- Ties together the two horizontal stiffeners inside a steel cabinet door, so that neither can twist.
- Datum: the door's inner face, midway between the stiffeners. Their facing flanks stand 95 above and 95 below, 20 high.
- From each flank a brim 1 thick and 12 wide lies on the door towards the brace. The bend between brim and flank is up to 2 high.
- A door stay pulls with up to 325 N on a lug under the lower stiffener, 53 from that stiffener's middle line. One brace stands right over it.
- It is fixed to the door skin and to both flanks, and painted with the door.
- Two to a door, 2,000 a year.

The stay can twist the stiffener with 325 × 53 = 17 N·m, so the brace has to meet the flank over its full height, not just at the foot. I make it a hat, 20 high with a 50 mm crown, folded from 1 mm DC01. Its end can then be welded across the crown and down both sides.

At 190 long it butts against both flanks. The stiffeners' brims are in the way there, so each end is notched 13 long and 3 high, which steps over the 12 mm brim and its bend. The notch is cut in the flat blank.

That notched end is the weakest section. If one brace took the whole twist, it would see about 110 MPa, below the 140 or so where this steel yields. Brims 12 wide along both sides take the spot welds to the door.

CAD program (OpenSCAD, mm):

```openscad
// Door brace. The stiffeners' section, coped at both ends to butt against their flanks.

$fn = 96;

THIN = 1;  // sheet of the ribs inside the door
STIFFENER_WIDTH = 74;
STIFFENER_CROWN = 50;
STIFFENER_HIGH = 20;
HINGE_Z = 120;
BRACE_LENGTH = 2 * HINGE_Z - STIFFENER_CROWN;
BRACE_COPE = 13;  // its ends step over the stiffeners' brims
BRACE_COPE_HIGH = 3;

eps = 0.01;

// The space below a hat section, with its bends rounded:
// radius thickness at the crown, 2 * thickness at the brims.
module below_hat(width, crown, high, thickness) {
    margin = 10 * thickness;
    inside = crown - 2 * thickness;
    offset(r = -2 * thickness)
        offset(r = 3 * thickness)
            offset(delta = -thickness)
                union() {
                    translate([-width / 2 - margin, -margin])
                        square([width + 2 * margin, margin]);
                    translate([-inside / 2, -margin])
                        square([inside, high - thickness + margin]);
                }
}

// A hat section that stands on its brims.
module hat(width, crown, high, thickness) {
    intersection() {
        difference() {
            offset(r = thickness) below_hat(width, crown, high, thickness);
            below_hat(width, crown, high, thickness);
        }
        translate([-width / 2, -thickness])
            square([width, high + 2 * thickness]);
    }
}

module brace() {
    difference() {
        rotate([90, 0, 90])
            linear_extrude(height = BRACE_LENGTH, center = true)
                hat(STIFFENER_WIDTH, STIFFENER_CROWN, STIFFENER_HIGH, THIN);
        for (end = [0, 1])
            mirror([end, 0, 0])
                translate([BRACE_LENGTH / 2 - BRACE_COPE, -STIFFENER_WIDTH / 2 - eps, -eps])
                    cube([BRACE_COPE + eps, STIFFENER_WIDTH + 2 * eps, BRACE_COPE_HIGH + eps]);
    }
}

brace();
```
